- Carries a floating cam on a servo motor's shaft and drives it. Datum: the hub's motor end, positive toward the output.
- Motor: 14 mm shaft, 5 mm DIN 6885 key, end screw that bears on the hub's far end.
- Stack on the hub, from the output side: coupling insert 3 thick, cam 9, rub washer 0.8, with 0.3 end play in all. Insert and cam have 27 mm bores and need at least 0.1 mm of float; the washer's bore is 26.4.
- DIN 471 snap ring, 26 × 1.2, with its washer-side face at 3.6.
- Insert lugs: two, 7.96 wide, 2.5 high, between 33 and 42 mm diameter, floating up to 0.5.
- The output's screw heads begin at 25, from 20 mm diameter outward.
- 3.8 Nm peak, 230 N thrust, 5,500 rpm, grease.
- 3,000 a year.

The stack sets the lengths. With the snap ring's face at 3.6 and 13.1 mm for the pieces and their play, the flange starts at 16.7. It is 3.5 thick, which ends the hub at 20.2, 4.8 mm short of the output's screw heads.

The shaft is 26 mm, 0.5 clear of the 27 mm bores all round; the 0.4 root radius leaves the insert at least 0.1. The flange is 42 across, to cover the lugs. Its two notches are 8 wide, cut right through and open outward. They begin at 13.2 mm radius, so their corner radii stay clear of the floating lugs.

The bore is 14 H7 with a keyway to 16.3, broached along the whole length. At peak the key presses with only 3.8/0.007 = 540 N.

42CrMo4 bar already tempered to 35 HRC is strong enough and needs no hardening after cutting. The hub is turned, its notches are milled, and it is tumbled.

CAD program (OpenSCAD, mm):

```openscad
// Input hub, built from its motor end at z = 0 toward the output.
//
// The ..._AT values count from the gear unit's motor face, which lies 6 ahead of that end.

$fn = 96;

EDGE = 0.3;  // broken edge
LEAD = 0.5;  // lead-in of bores, seats and spigots
ROOT_R = 0.4;  // at the root of a turned shoulder
WAVE_AT = 3.5;  // middle of the ball bearing on the cam
WAVE_INNER_W = 8;
HUB_AT = -6;
HUB_L = 20.2;
HUB_D = 26;
HUB_FLANGE_D = 42;
HUB_FLANGE_T = 3.5;
INPUT_BORE = 14;  // H7 for the motor shaft, with a DIN 6885 keyway
KEY_W = 5;
KEY_TOP = 16.3;
CAM_SHOULDER_T = 1;
CAM_L = CAM_SHOULDER_T + WAVE_INNER_W;
CAM_AT = WAVE_AT + WAVE_INNER_W / 2 - CAM_L;
END_PLAY = 0.1;  // at each sliding face of the coupling
SLOT_W = 8;
SLOT_R = 2.2;
HUB_SLOT_SPAN = 26.4;
WASHER_T = 0.8;
WASHER_AT = CAM_AT - END_PLAY - WASHER_T;
CLIP_GROOVE_D = 24.9;  // DIN 471 for a 26 shaft
CLIP_GROOVE_W = 1.3;
CLIP_T = 1.2;
CLIP_AT = WASHER_AT - CLIP_T;  // the washer bears on the ring, so the groove's play adds nothing to the cam's

eps = 0.01;

bore = INPUT_BORE / 2;
shaft = HUB_D / 2;
flange = HUB_FLANGE_D / 2;
under = HUB_L - HUB_FLANGE_T;
groove = CLIP_GROOVE_D / 2;
wall = CLIP_AT + CLIP_GROOVE_W - HUB_AT;

module half_section() {
    polygon([
        [bore + LEAD, 0], [shaft - LEAD, 0], [shaft, LEAD],
        [shaft, wall - CLIP_GROOVE_W], [groove, wall - CLIP_GROOVE_W],
        [groove, wall], [shaft, wall],
        // root fillet under the flange
        for (a = [180 : -7.5 : 90])
            [shaft + ROOT_R * (1 + cos(a)), under - ROOT_R * (1 - sin(a))],
        [flange - EDGE, under], [flange, under + EDGE],
        [flange, HUB_L - EDGE], [flange - EDGE, HUB_L],
        [bore + LEAD, HUB_L], [bore, HUB_L - LEAD], [bore, LEAD],
    ]);
}

module slot() {
    translate([HUB_SLOT_SPAN / 2, -SLOT_W / 2])
        offset(r = SLOT_R) offset(delta = -SLOT_R)
            square([flange, SLOT_W]);
}

module keyway() {
    translate([-KEY_W / 2, 0])
        square([KEY_W, KEY_TOP - bore]);
}

module hub() {
    difference() {
        rotate_extrude() half_section();
        translate([0, 0, -eps])
            linear_extrude(height = HUB_L + 2 * eps) {
                for (a = [0, 180]) rotate(a) slot();
                keyway();
            }
    }
}

hub();
```
